Design the horizontal arm of a take-out robot. It slides 780 mm on two rails under it, each 20 mm wide and 1,020 mm long, 110 mm apart, with M5 screws every 60 mm. One rail must be located sideways; the other follows it.

Datum is the underside at the head end. A 19 mm plate closes that end and carries the vertical arm, whose guides sit 93 and 293 mm up. Its load, up to 1.1 kN, acts 166 mm in front of the end face. With the arm fully out, the nearest guide block is 843 mm behind that face. The rear end leans 38 degrees from upright, longest at the bottom, to meet a nose cover that needs an adjustable fixing on top. Motor leads and an air hose run inside. Two 5 mm dowels place the end plate. Seen from the rear, the right wing also takes the drive belt's anchor, on three M8 screws 939 to 987 mm behind the end face, and an M5 earth screw. Two M6 screws hold a stop block under the floor, 991 mm back, and two M8 an energy chain's bracket on the right wall, 488 mm back and 120 mm up. Sheet covers go on both sides with M4 screws, and an M10 shipping bolt enters the floor 37 mm back. 400 a year.

At 400 a year this is about 410 m of one section, so I extrude it in 6063-T6 and put the fixings in the die. It is a box 92 mm wide and 230 mm high with 6 mm side walls, and 10 mm wings that take the rails.

The load has a 1,009 mm lever. Counting only the side walls, 12.2 million mm4, the arm bends about 0.45 mm under 1.1 kN.

Four screw ports take M8 at the head, 189.5 mm apart in height, so the end plate can't rock. A middle web stiffens the walls, and two slots for T-nuts on top hold the nose.

An extruded face isn't true enough for guides. The rail seats therefore carry 0.5 mm of stock and are milled, with one shoulder against its rail and the other 0.5 mm clear.

CAD program (CadQuery, mm):

```python
"""Arm profile."""

import math
import cadquery as cq

SHEET, BRACKET = 1.52, 3.04
RAIL_W, RAIL_SCREW = 20, 5
RAIL_PITCH = 60
SEAT = 2.5
SEAT_STOCK = 0.5
X_RANGE = (0, 780)
OVERTRAVEL = 15  # to the buffers, which take a run-in at set-up speed; from full speed the drives brake under control, also in an emergency stop
LOCK_BOLT = 10
X_LOCK = (19, 140)
X_RAIL_X = 55
BAR_Y = 81
BAR_L = 132
BUFFER_L = 15
ANCHOR_Y = -999
ANCHOR_L = 72
ANCHOR_BOLT_X = 73
HEAD_Y = 177
ARM_H, ARM_HALF, ARM_WALL, WING, WING_T, WEB_Z, BAND = 230, 46, 6, 86, 10, 120, 9
SLOT_X, LEDGE_X = 26, 36.5
ARM_PORTS = [(s * 31.5, z) for z in (18.5, 208) for s in (-1, 1)]
PORT, PORT_DEPTH = 6.8, 22
ARM_DOWELS = [(s * (ARM_HALF - BAND / 2), WEB_Z) for s in (-1, 1)]
X_RAIL_L, X_RAIL_END = 1020, 30
ARM_RIB, ARM_EARTH = 40, (74, -330)  # inner face of the rails' shoulders
NOSE_Y, NOSE_Z, NOSE_SLANT, NOSE_GAP = -1043, -16, 38, 1
COVER_TOP_X, COVER_TOP_Y, COVER_FOOT_X, COVER_FOOT_Y = 41.5, (-97, -397, -697), 79, (-97, -497, -897)
ARM_WAYS = {"motor": (ARM_HALF, -385, 175), "air": (ARM_HALF, -353, 175), "out": (-ARM_HALF, -47, 170), "top": (0, -117, ARM_H)}  # cable holes
WAY_D = 25
X_STOP_L = 38
X_STOP_BOLT = 10
SPACER_PITCH = 36
SPACER_THREAD = 15.5
PIN_PRESS = 0.03
LINK_PITCH = 46
X_CHAIN_START = (204, -196)

X_STOP_Y = BAR_Y - BAR_L / 2 - BUFFER_L - OVERTRAVEL - X_RANGE[1] - HEAD_Y - X_STOP_L / 2
X_BRACKET_Y = X_CHAIN_START[1] - 2.5 * LINK_PITCH - HEAD_Y  # the chain's moving end is two and a half links in front of its start
X_RAIL_HOLES = [(side * X_RAIL_X, -y) for side in (-1, 1) for y in range(X_RAIL_END, X_RAIL_L - 10, RAIL_PITCH)]
ARM_SHOULDERS = (RAIL_W / 2 + SEAT_STOCK - X_RAIL_X, X_RAIL_X - RAIL_W / 2)  # the rail at +x is the datum


def mirrored(half):
    return half + [(-x, z) for x, z in reversed(half)]


def bar(points):
    """A prism over the whole length of the arm."""
    return cq.Workplane("XZ").polyline(points).close().extrude(-NOSE_Y)


def drill(plane, points, d, depth):
    return cq.Workplane(plane).pushPoints(points).circle(d / 2).extrude(depth)


def make_arm_section():
    inner, top, ledge = ARM_HALF - ARM_WALL, ARM_H - 13, ARM_H - SHEET
    band = ARM_HALF - BAND
    section = bar(mirrored([(WING, 0), (WING, WING_T), (ARM_HALF, WING_T), (ARM_HALF, ledge), (LEDGE_X, ledge), (LEDGE_X, ARM_H)]))
    for x0, x1 in ((ARM_SHOULDERS[0], -ARM_RIB), (ARM_RIB, ARM_SHOULDERS[1])):  # a rib for each rail
        section = section.union(bar([(x0, -SEAT), (x1, -SEAT), (x1, 0), (x0, 0)]))
    section = section.cut(bar(mirrored([(inner, WING_T), (inner, WEB_Z - 15), (band, WEB_Z - 12), (band, WEB_Z - 2.5)])))
    section = section.cut(bar(mirrored([(band, WEB_Z + 2.5), (band, WEB_Z + 12), (inner, WEB_Z + 15), (inner, top), (14, top), (14, ARM_H - 5)])))
    bosses = (
        cq.Workplane("XZ")
        .pushPoints([(x + math.copysign(3, x), z + math.copysign(3, z - WEB_Z)) for x, z in ARM_PORTS])
        .rect(21, 21.5)
        .extrude(-NOSE_Y)
        .edges("|Y")
        .fillet(4.5)
    )
    section = section.union(bosses).cut(drill("XZ", ARM_PORTS, PORT, -NOSE_Y))
    for slot_x in (-SLOT_X, SLOT_X):  # slots for 8 mm T-nuts
        slot = mirrored([(8, -9), (8, -3), (4, -3), (4, 1)])
        section = section.cut(bar([(slot_x + x, ARM_H + z) for x, z in slot]))
    return section


def make_arm_profile():
    profile = make_arm_section()

    # slanted end at the nose
    profile = profile.cut(
        cq.Workplane("XY")
        .box(400, 600, 400, centered=(True, True, False))
        .translate((0, 150, -BRACKET - NOSE_GAP))
        .rotate((0, 0, 0), (1, 0, 0), 90 - NOSE_SLANT)
        .translate((0, NOSE_Y, NOSE_Z))
    )

    # holes through the wings and the floor
    profile = profile.cut(drill("XY", X_RAIL_HOLES, RAIL_SCREW, WING_T))
    profile = profile.cut(drill("XY", [ARM_EARTH], 5, WING_T))
    profile = profile.cut(drill("XY", [(X_LOCK[0], X_LOCK[1] - HEAD_Y)], LOCK_BOLT, WING_T))
    profile = profile.cut(drill("XY", [(side * X_STOP_BOLT, X_STOP_Y) for side in (-1, 1)], 6, WING_T))
    profile = profile.cut(drill("XY", [(ANCHOR_BOLT_X, ANCHOR_Y + ANCHOR_L * (k + 0.5) / 3) for k in range(3)], 8, WING_T))
    profile = profile.cut(drill("XY", [(side * COVER_FOOT_X, y) for side in (-1, 1) for y in COVER_FOOT_Y], 4, WING_T))

    # head end
    profile = profile.cut(drill("XZ", ARM_PORTS, 8, PORT_DEPTH))
    profile = profile.cut(drill("XZ", ARM_DOWELS, 5 - PIN_PRESS, 12))

    tap_end = SPACER_THREAD + 3 * 1.25
    for side in (-1, 1):  # the tap drill runs on into the web
        profile = profile.cut(
            cq.Workplane("XZ", origin=(ARM_HALF, X_BRACKET_Y + side * SPACER_PITCH / 2, WEB_Z))
            .polyline([(0, 0), (0, 4), (-SPACER_THREAD, 4), (-SPACER_THREAD, PORT / 2), (-tap_end, PORT / 2), (-tap_end - 0.3 * PORT, 0)])
            .close()
            .revolve(360, (0, 0, 0), (1, 0, 0))
        )

    # blind threads for the covers, drilled three pitches deeper
    cover_taps = [(side * COVER_TOP_X, y) for side in (-1, 1) for y in COVER_TOP_Y]
    for d, depth in ((4, 9), (3.3, 9 + 3 * 0.7)):
        profile = profile.cut(drill("XY", cover_taps, d, -depth).translate((0, 0, ARM_H - SHEET)))

    for x, y, z in ARM_WAYS.values():
        way = cq.Plane(origin=(x, y, z), xDir=(0, 1, 0), normal=(x, 0, 0 if x else 1))
        profile = profile.cut(cq.Workplane(way).circle(WAY_D / 2).extrude(-ARM_WALL))
    return profile


result = make_arm_profile()
```
